This part leads a harness about 26 mm thick up through the oil-filled gearbox of a robot's vertical axis and keeps the oil out of it. Measured upward from the face where the gearbox sits on a fixed foot, the foot's 60 mm bore, which holds this part, runs from −20 to 0 mm, a gear with a 64 mm bore turns round the part as far as 121 mm, and a lip seal for a 60 mm shaft rubs on it from 139 to 147 mm at up to 175° a second. The harness twists and must not touch a bare edge, so a soft ring snaps on at each end, with a skirt 5 mm long and a bead 2 mm wide that starts 2 mm from the end; 1,500 are needed a year.

Seal and gear fix the outside at about 60 mm, so the bore is made as wide as a sound wall allows: 52 mm, with 4 mm of steel. The gear clears it by 2 mm all round.

It is turned from C45 tube, 180 mm long, and blackened. It stands 6 mm out below the foot's bore and ends 154 mm above the datum, so that the upper ring's skirt stays 2 mm clear of the seal.

One band, 20 mm long, is ground to 60.06 mm and pressed into the foot. The rest is 59.96 mm, so the tube slides in freely until the band meets its bore. The seal's track is ground too, as a turned surface would wear the lip. A groove 2 mm wide and 0.7 mm deep near each end takes the ring's bead.

Once pressed into the foot, the tube is pushed up through the seal, and its bare upper end could cut the lip: the chamfer is 0.6 mm deep where a seal for a 60 mm shaft needs 2 mm, and the groove's edges are sharp. A chamfer of that depth, 3.5 mm long, would take away the groove's outer edge. So the tube goes in under a smooth, greased fitting sleeve, 60 mm inside and 61 mm outside, with a nose tapered to 56 mm. This workshop tool rests on the tube's end and reaches 6 mm down over it, which covers the groove and stops 1 mm above the seal when the tube is home. It is drawn off upward before the ring goes on.

The model, in FreeCAD:

```python
"""Cable tube. Z points up, and the brief's datum lies at Z = 100 (SWING_FACE)."""

import FreeCAD as App
import Part
from FreeCAD import Vector

LEAD_IN = 0.6
PLAY = 0.04
PRESS = 0.03
SWING_FACE = 100
CABLE_TUBE = (60, 52, 74, 254)  # outside, bore, bottom, top
GROMMET_GROOVE = (58.6, 2, 2)  # it leaves no room for a seal's lead-in, so the upper end passes the seal under a fitting sleeve
GROMMET_SKIRT = 5


def turned(profile):
    """A profile of (radius, height) revolved about the Z axis."""
    points = [Vector(radius, 0, height) for radius, height in profile]
    face = Part.Face(Part.makePolygon(points + points[:1]))
    return face.revolve(Vector(0, 0, 0), Vector(0, 0, 1), 360)


def grooved(shape, grooves):
    """Grooves round the outside: root diameter, start, width."""
    for root, start, width in grooves:
        shape = shape.cut(turned([(root / 2, start), (root / 2 + 8, start), (root / 2 + 8, start + width), (root / 2, start + width)]))
    return shape


outside, bore, bottom, top = CABLE_TUBE
inner = bore / 2
sliding = (outside - PLAY) / 2
pressed = (outside + 2 * PRESS) / 2
press_start = bottom + GROMMET_SKIRT + 1

CABLE_TUBE_PROFILE = [
    (inner + LEAD_IN, bottom),
    (sliding - LEAD_IN, bottom),
    (sliding, bottom + LEAD_IN),
    (sliding, press_start),
    (pressed, press_start),
    (pressed, SWING_FACE),
    (sliding, SWING_FACE),
    (sliding, top - LEAD_IN),
    (sliding - LEAD_IN, top),
    (inner + LEAD_IN, top),
    (inner, top - LEAD_IN),
    (inner, bottom + LEAD_IN),
]
CABLE_TUBE_GROOVES = [(GROMMET_GROOVE[0], start, GROMMET_GROOVE[2]) for start in (bottom + GROMMET_GROOVE[1], top - sum(GROMMET_GROOVE[1:]))]

tube = grooved(turned(CABLE_TUBE_PROFILE), CABLE_TUBE_GROOVES)

result = tube.removeSplitter()
Part.show(result)
```
